- Carries a bench dispenser's drives and ties down its hood.
- Datum: x toward the user, y to his right, mid-machine; z 0 on the chassis flanges.
- Flanges: y ±153.5 to ±172.5, M4 nuts at x −125, −40, y ±161. Deck posts, 7 mm, at (−85, ±161).
- Plate rail, 12 wide, along y, x −2: eight M4 threads, pitch 25, from y −38.5. M4 stop screws (6, −54.2), (6, 152.2).
- Belt: NEMA 17 motor (−32, −52), adjustable by 6; M4 idler screw (−32, 148).
- Row rail, 12 wide, along x, y −88: M4 at x −86.5, −61.5, −36.5. NEMA 17 motor (−105, −118).
- Lift motor, 42.3 square, hangs through at (−110, −47), moves 9 toward the user. Cables pass; M4 clip (−128, −2).
- 4 mm post (−6, 152.4); M5 x 0.5 sensors (−20.5, 137), (−131, −85).
- Hood's M4 screws at z 29: x −10, walls y ±165.7; y ±100, wall x −153.7.
- Deck's notches under these screws, for the ears: 20 wide, out to y ±165.9 and x −153.9.
- Hand pull: 35 N along y, 117 up.
- 1,000 yearly.

All three drives must keep their places relative to each other, so one plate carries them. It is 4 mm mild steel, laser cut, folded and zinc plated. That thickness gives an M4 thread nearly six turns and holds pressed pins. The rails lie against such pins, 3 mm thick, which set their direction. A laser cannot cut a press fit, so the pins' holes are reamed after plating, to 2.98 mm, and the 4 mm post's to 3.98 mm.

The hand's pull puts 35 × 117 = 4,100 N mm into the plate. Its narrowest section, across the motor openings, is about 80 mm wide: 4,100 / (80 × 4² / 6) = 19 MPa.

The lift motor's window is 55 × 52 mm and leaves 1.85 mm at each end of its 9 mm travel. A second window, 70 × 120 mm, passes the cables. The belt motor sits in slots: it moves 5 mm toward the idler to lay the belt on, and 1 mm outward to tension it.

Four ears, 18 mm wide, are folded up with reliefs beside them. They are threaded for the hood's screws and stand 0.3 mm inside its walls there, so that the hood slips over them.

The model, in FreeCAD:

```python
"""Base plate. Here z 0 lies 66 below the chassis flanges."""

import math

import FreeCAD as App
import Part
from FreeCAD import Vector

UP = Vector(0, 0, 1)
SIDES = (-1, 1)
CLEAR = {3: 3.4, 4: 4.5}
PRESS = 0.02
WALL = 3
DECK_BOSSES = [(x, s * 161) for x in (-85, 25, 120) for s in SIDES]
HOOD_X = (-157, 21)
HOOD_W = 338
EAR_X, EAR_Y, EAR_Z = -10, 100, 95
CHASSIS_W = 345
FLANGE_Z = 66
BASE_T, BASE_X, EAR_W, EAR_TOP, EAR_PLAY = 4, (-145.4, 12), 18, 102, 0.6
BASE_Z = FLANGE_Z + BASE_T
BASE_SCREWS = [(x, s * 161) for x in (-125, -40) for s in SIDES]
BASE_WINDOWS = [((-133, -78), (-70, -18)), ((-135, -65), (10, 130))]  # for the lift motor and the harness
CABLE_CLIP_AT, CABLE_CLIP_REACH = (-139, -2), 11  # holds the leads that move with lift and row slide
RAIL_W = 12
RAIL_PITCH = 25
CARRIAGE_L = 45.4
MOTOR_HOLES = 31
PILOT_D = 22
PLATE_TRAVEL, PLATE_RAIL_X, PLATE_RAIL_L, STOP_D = (-143, 9), -2, 197, 9
BELT_X = -32
BELT_Y = (-52, 148)
CARRIER_AT = (91, 74)
ARM_Y = 42
CLIP_AT = (-84, 63)
CLIP_W = 11
CLIP_OPEN, POST_ARM = 5, 13  # degrees that the 4 mm post turns the microplate's clip open, and the post's distance along x from that clip's pivot
CLIP_POST = (CARRIER_AT[0] + CLIP_AT[0] - POST_ARM, round(CARRIER_AT[1] + CLIP_AT[1] + PLATE_TRAVEL[1] + CLIP_W / 2 + 2 - POST_ARM * math.tan(math.radians(CLIP_OPEN)), 1))
SADDLE_Y = CARRIER_AT[1] + ARM_Y
PLATE_RAIL_Y = SADDLE_Y + sum(PLATE_TRAVEL) / 2
PLATE_STOPS = [(PLATE_RAIL_X + 8, SADDLE_Y + t + s * (CARRIAGE_L + STOP_D) / 2) for s, t in zip(SIDES, PLATE_TRAVEL)]
THROW = 4.5
ECCENTRIC_AT = (-105, -118)
ROW_AT = (-66, -88)
ROW_RAIL_L = 60
SENSORS = {"plate": (-20.5, 137), "row": (-131, -85)}


def square(pitch, x=0, y=0):
    return [(x + i * pitch / 2, y + j * pitch / 2) for i in SIDES for j in SIDES]


def both(size, middle=0):
    return middle - size / 2, middle + size / 2


def area(u, v, r):
    """A rounded rectangle between the given limits, as thick as the plate."""
    box = Part.makeBox(u[1] - u[0], v[1] - v[0], BASE_T, Vector(u[0], v[0], FLANGE_Z))
    return box.makeFillet(r, [e for e in box.Edges if e.BoundBox.ZLength > BASE_T / 2])


def slot(x, y, length, d):
    """A slot along y with its end centres length apart, as thick as the plate."""
    r, low, high = d / 2, y - length / 2, y + length / 2
    a, b = Vector(x + r, low, FLANGE_Z), Vector(x + r, high, FLANGE_Z)
    c, e = Vector(x - r, high, FLANGE_Z), Vector(x - r, low, FLANGE_Z)
    wire = Part.Wire([
        Part.LineSegment(a, b).toShape(),
        Part.Arc(b, Vector(x, high + r, FLANGE_Z), c).toShape(),
        Part.LineSegment(c, e).toShape(),
        Part.Arc(e, Vector(x, low - r, FLANGE_Z), a).toShape(),
    ])
    return Part.Face(wire).extrude(UP * BASE_T)


def holes(points, d):
    """Cylinders through the plate."""
    return [Part.makeCylinder(d / 2, BASE_T, Vector(x, y, FLANGE_Z)) for x, y in points]


def rail_holes(length):
    count = int((length - 10) // RAIL_PITCH) + 1
    return [(k - (count - 1) / 2) * RAIL_PITCH for k in range(count)]


def folded(x, y, turn, t):
    """An ear of thickness t, bent to an inside radius of t, with the middle of its outer face at x, y."""
    def p(u, z):
        return Vector(u, -EAR_W / 2, z)

    z = FLANGE_Z + 2 * t  # centre of the bend
    k = math.sqrt(0.5)
    start = -2.5 * t + 0.5 * t - 3  # the foot reaches 3 past the bend
    foot = [p(start, FLANGE_Z), p(-2 * t, FLANGE_Z)]
    outside = [p(0, z), p(0, EAR_TOP)]
    inside = [p(-t, EAR_TOP), p(-t, z)]
    top = [p(-2 * t, FLANGE_Z + t), p(start, FLANGE_Z + t)]
    wire = Part.Wire([
        Part.LineSegment(*foot).toShape(),
        Part.Arc(foot[1], p(-2 * t + 2 * t * k, z - 2 * t * k), outside[0]).toShape(),
        Part.LineSegment(*outside).toShape(),
        Part.LineSegment(outside[1], inside[0]).toShape(),
        Part.LineSegment(*inside).toShape(),
        Part.Arc(inside[1], p(-2 * t + t * k, z - t * k), top[0]).toShape(),
        Part.LineSegment(*top).toShape(),
        Part.LineSegment(top[1], foot[0]).toShape(),
    ])
    ear = Part.Face(wire).extrude(Vector(0, EAR_W, 0))
    ear.Placement = App.Placement(Vector(x, y, 0), App.Rotation(UP, turn))
    return ear


# each with the direction it is drilled in
HOOD_SCREWS = [(Vector(EAR_X, s * (HOOD_W / 2 - 0.2), EAR_Z), Vector(0, -s, 0)) for s in SIDES] + [(Vector(HOOD_X[0] + 0.2, s * EAR_Y, EAR_Z), Vector(1, 0, 0)) for s in SIDES]
IDLER_AT = (BELT_X, BELT_Y[1])
TENSION = (-1, 5)
ROW_RAIL_X = ROW_AT[0] + THROW
BASE_RAIL_SCREWS = [(PLATE_RAIL_X, PLATE_RAIL_Y + u) for u in rail_holes(PLATE_RAIL_L)] + [(ROW_RAIL_X + u, ROW_AT[1]) for u in rail_holes(ROW_RAIL_L)]
CABLE_SCREW = (CABLE_CLIP_AT[0] + CABLE_CLIP_REACH, CABLE_CLIP_AT[1])
BASE_THREADS = [([IDLER_AT, CABLE_SCREW, *PLATE_STOPS], 4), ([SENSORS["plate"], SENSORS["row"]], 5)]
RAIL_PINS = [(PLATE_RAIL_X + RAIL_W / 2 + 1.5, PLATE_RAIL_Y + s * 85) for s in SIDES] + [(ROW_RAIL_X + s * 25, ROW_AT[1] + RAIL_W / 2 + 1.5) for s in SIDES]  # the rails lie against them
BASE_PINS = [(RAIL_PINS, 3 - PRESS), ([CLIP_POST], 4 - PRESS)]
EAR_OUT = HOOD_W / 2 - WALL - EAR_PLAY


def base_flat():
    """The flat part of the base plate, with the reliefs beside its ears."""
    cuts = [area(x, y, 3) for x, y in BASE_WINDOWS]
    cuts += [area(both(14, x), both(14, y), 3) for x, y in DECK_BOSSES[:2]]
    for s in SIDES:
        cuts.append(area(both(EAR_W + 6, EAR_X), both(20, s * (EAR_OUT + 1)), 1))
        cuts.append(area(both(6, BASE_X[0]), both(EAR_W + 6, s * EAR_Y), 1))
    cuts += holes(BASE_SCREWS + BASE_RAIL_SCREWS, CLEAR[4])
    cuts += holes(square(MOTOR_HOLES, *ECCENTRIC_AT), CLEAR[3])
    cuts += holes([ECCENTRIC_AT], PILOT_D + 0.3)
    # the motor slides in to let the belt over the flanges, and out to tension it
    motor = (BELT_X, BELT_Y[0] + sum(TENSION) / 2)
    cuts.append(slot(*motor, TENSION[1] - TENSION[0], PILOT_D + 0.3))
    cuts += [slot(x, y, TENSION[1] - TENSION[0], CLEAR[3]) for x, y in square(MOTOR_HOLES, *motor)]
    return area(BASE_X, both(CHASSIS_W - 1), 3).cut(cuts)


ears = []
for s in SIDES:
    ears.append(folded(EAR_X, s * EAR_OUT, s * 90, BASE_T))
    ears.append(folded(BASE_X[0] - 2 * BASE_T, s * EAR_Y, 180, BASE_T))
base = base_flat().fuse(ears).removeSplitter()

drills = [Part.makeCylinder(2, 8, point, way) for point, way in HOOD_SCREWS]
for points, d in BASE_THREADS + BASE_PINS:
    drills += holes(points, d)

result = base.cut(drills).removeSplitter()
Part.show(result)
```
